A warning beacon stands on a pole beside the rack of a vineyard machine. This piece joins the pole to the rack.

- Rack side: an upright pad, 84 wide and 26 high, with two M8 threads 60 mm apart. Datum: midway between them, on the pad's face.
- Pole: upright steel tube, 25 mm outside, on the centre line, its axis at most 25 mm in front of the face. Its lower end is 22 mm above the threads and must stay open for a cable. It is joined for good.
- A collar on the pole begins 80 mm above the threads.
- Pole and beacon weigh about 1.8 kg and reach 800 mm up. Under hammering, reckon with 5 g: 41 N m at the threads.
- The bolts must be reached by spanner from the front.
- Rain, dust, branches.
- 25 a year.

A flat plate between pad and pole is enough, so I laser-cut a 90 × 90 mm square from 12 mm S235 and weld the pole to its front. The pole's axis then lies 24.5 mm before the pad, still within the 25 mm allowed.

The plate reaches 70 mm above the bolt line. That gives the pole 48 mm of weld on each side and ends 10 mm below the collar. The two 9 mm holes sit 20 mm from the lower edge. Their bolt heads lie below the pole's open end and to both sides of it, so a spanner and the cable both have room.

The 41 N m bend the plate at the holes, where 72 mm of its width is left: 41,000 / (72 × 12² / 6) = 24 MPa. That is about a tenth of the steel's yield, so one blow doesn't bend it for good. But the load swings both ways under hammering, and the welds end 22 mm above the holes, where 39 N m are left. In a 6 mm plate, even spread over the full 90 mm, that would be 39,000 / (90 × 6² / 6) = 72 MPa each way, a swing of 144 MPa. Such weld ends last only below about 50 MPa, so a 6 mm plate would miss this nearly threefold: it would crack there and drop the pole.

So the plate is 12 mm thick. Spread evenly, the swing then falls to 36 MPa. But the load comes in by two welds some 18 mm apart and spreads at about 30° along their 48 mm, so only some 73 mm of the width bears it at their lower ends: 2 × 39,000 / (73 × 12² / 6) = 45 MPa. That is little below 50, so all four weld ends are also ground smooth, which lets them bear about 30% more. M8 × 20 bolts reach 8 mm into the threads. The corners are rounded to 6 mm so that they don't catch hands or twigs.

CAD program (CadQuery, mm):

```python
"""Beacon bracket. The origin is the middle of its back, 25 mm above the brief's datum; Y points up, and Z toward the pole."""

import cadquery as cq

RAIL = 50
RAIL_PAD_SCREW = 30
CLEAR = {4: 4.5, 5: 5.5, 6: 6.6, 8: 9, 10: 11, 12: 13.5, 16: 17.5, 20: 22}

length = 90
width = 90
t = 12  # against cracks at the pole's weld ends, which are also ground smooth
r = 6

result = (
    cq.Workplane("XY")
    .box(length, width, t, centered=(True, True, False))
    .edges("|Z")
    .fillet(r)
    .cut(
        cq.Workplane("XY")
        .center(0, -RAIL / 2)
        .rarray(RAIL_PAD_SCREW * 2, 1, 2, 1)
        .circle(CLEAR[8] / 2)
        .extrude(t)
    )
)
```
